At the rear of a cleaning robot, one bracket has to hold the docking block and the rear ends of two plastic covers.

- Datum: the top edge of the chassis plate's rear end, at mid-width. That end is 100 wide, 8 thick, mild steel, and can be welded.
- Docking block: centre 63 below the datum, facing the rear; flange 90 x 72, M4 screws at 76 x 60, and a 48 mm round body that reaches 8 through its seat.
- Covers: one M5 screw each, 95 to either side and 21 below. There the cover's inner face lies 1.1 behind the chassis end and turns forward by 6.4 degrees toward the outside. From 9 below the datum upward the covers lean inward. They end 70 to either side, and leave the middle open.
- If the robot overruns at the dock, it presses with up to 900 N.
- Wet floor below; hands reach the edges. 400 a year.

The dock's push sets the thickness. It acts 55 mm below the chassis plate's underside, where the bracket is only 100 wide: 900 N x 55 mm on 100 x 5 gives 119 MPa. At 3 mm it would be 330, and S235 yields at 235. So I take 5 mm, which also holds M4 and M5 threads without nuts.

One laser-cut plate does all three jobs. The middle stands flat against the chassis end and carries the dock over a 50 mm hole. Both wings are bent forward by 6.4 degrees, so they lie 0.35 mm inside the covers and the screws pull straight. The wings stop 12 below the datum, under the point where the covers lean in, and only the middle rises to the weld. Threads are cut in a jig after bending. The plate is tumbled for the hands' sake, then powder coated with the frame.

The part in FreeCAD (millimetres):

```python
"""Tail plate. The origin is on the floor under the middle of the drive axle, with y to the rear and z up; the brief's datum lies at y = 203.25, z = 325."""

import math
import FreeCAD as App
import Part
from FreeCAD import Vector

NOSE_Y = -451
PLAN_FRONT = [(325, 16), (215, 56), (495, 89)]  # arcs: radius, heading at the end
PLAN_STRAIGHT = 118
PLAN_CORNER = (163, 169)  # a last arc closes the tail
TANK_FOOT = (24, 325)
COVER_WALL = 3
BASE_LINE = [(0, 100), (0, 316)]
TAIL_SCREW_S, TAIL_SCREW_Z = 940, 304
BRACKET_T = 5
TOP_Z = TANK_FOOT[1]
TAIL_HALF, TAIL_LOW = 50, 205
SIDES = (-1, 1)


def sin(degrees):
    return math.sin(math.radians(degrees))


def cos(degrees):
    return math.cos(math.radians(degrees))


def outward(heading):
    return Vector(sin(heading), -cos(heading), 0)


def plan_runs():
    """The left half of the plan as runs: s, point and heading at the start, length, radius (0: straight)."""
    runs, s, at, heading = [], 0, Vector(0, NOSE_Y, 0), 0
    for radius, end in [*PLAN_FRONT, (0, PLAN_FRONT[-1][1]), PLAN_CORNER, (None, 180)]:
        radius = at.x / sin(heading) if radius is None else radius
        length = radius * math.radians(end - heading) if radius else PLAN_STRAIGHT
        runs.append((s, at, heading, length, radius))
        at = at + ((outward(end) - outward(heading)) * radius if radius else outward(heading + 90) * length)
        s, heading = s + length, end
    return runs


def plan(s):
    """Point and heading of the plan at s."""
    start, at, heading, _, radius = [run for run in plan_runs() if run[0] <= s][-1]
    way = s - start
    end = heading + (math.degrees(way / radius) if radius else 0)
    at = at + ((outward(end) - outward(heading)) * radius if radius else outward(heading + 90) * way)
    return at, end


def block(x0, x1, y0, y1, z0, z1):
    return Part.makeBox(x1 - x0, y1 - y0, z1 - z0, Vector(x0, y0, z0))


def prism(corners, start, end):
    """A solid from corners (x, y, radius), between two heights."""
    points = [Vector(x, y, start) for x, y, _ in corners]
    solid = Part.Face(Part.makePolygon(points + points[:1])).extrude(Vector(0, 0, end - start))
    for x, y, radius in corners:
        if radius:
            middle = Vector(x, y, (start + end) / 2)
            edges = [e for e in solid.Edges if (e.CenterOfMass - middle).Length < 1e-3]
            solid = solid.makeFillet(radius, edges)
    return solid


def peg(at, way, diameter, start, end):
    """A cylinder along a way from a point, between two distances."""
    return Part.makeCylinder(diameter / 2, abs(end - start), at + way * min(start, end), way)


def grid(x, y):
    return [(u * x, v * y) for v in SIDES for u in SIDES]


def bent(line, thickness, radius):
    """The corners of a bent sheet's section: one face follows the line, and the metal lies to its left."""
    points = [Vector(x, y, 0) for x, y in line]
    ways = [(b - a).normalize() for a, b in zip(points, points[1:])]
    near, far = [], []
    for p, a, b in zip(points, [ways[0], *ways], [*ways, ways[-1]]):
        turn = a.cross(b).z
        q = p + Vector(0, 0, 1).cross(a + b) * (thickness / (1 + a.dot(b)))
        near.append((p.x, p.y, 0 if abs(turn) < 1e-6 else radius + thickness * (turn > 0)))
        far.append((q.x, q.y, 0 if abs(turn) < 1e-6 else radius + thickness * (turn < 0)))
    return near + far[::-1]


TAIL_AT, TAIL_HEADING = plan(TAIL_SCREW_S)
TAIL_WING = TAIL_AT - outward(TAIL_HEADING) * (COVER_WALL + 0.35)
TAIL_Y = (TAIL_WING + outward(TAIL_HEADING + 90) * ((TAIL_HALF + 8 - TAIL_WING.x) / cos(TAIL_HEADING))).y  # outer face of the tail plate
DOCK = Vector(0, TAIL_Y, 262)
REAR = Vector(0, 1, 0)

tip = TAIL_WING - outward(TAIL_HEADING + 90) * 18
line = [(tip.x, tip.y), (TAIL_HALF + 8, TAIL_Y), (-TAIL_HALF - 8, TAIL_Y), (-tip.x, tip.y)]
plate = prism(bent(line, BRACKET_T, BRACKET_T), TAIL_LOW, TOP_Z)

cuts = []
for side in SIDES:
    cuts.append(block(*sorted((side * TAIL_HALF, side * 200)), 150, 250, BASE_LINE[1][1] - 3, 340))
    # Threads, at the major diameter.
    at = Vector(side * TAIL_AT.x, TAIL_AT.y, TAIL_SCREW_Z)
    cuts.append(peg(at, outward(side * TAIL_HEADING), 5, 0.5 - COVER_WALL, -COVER_WALL - 12))
for x, z in grid(38, 30):
    cuts.append(peg(DOCK + Vector(x, 0, z), REAR, 4, 0.5, -BRACKET_T - 1))
cuts.append(peg(DOCK, REAR, 50, 1, -BRACKET_T - 1))

result = plate.cut(cuts)
Part.show(result)
```
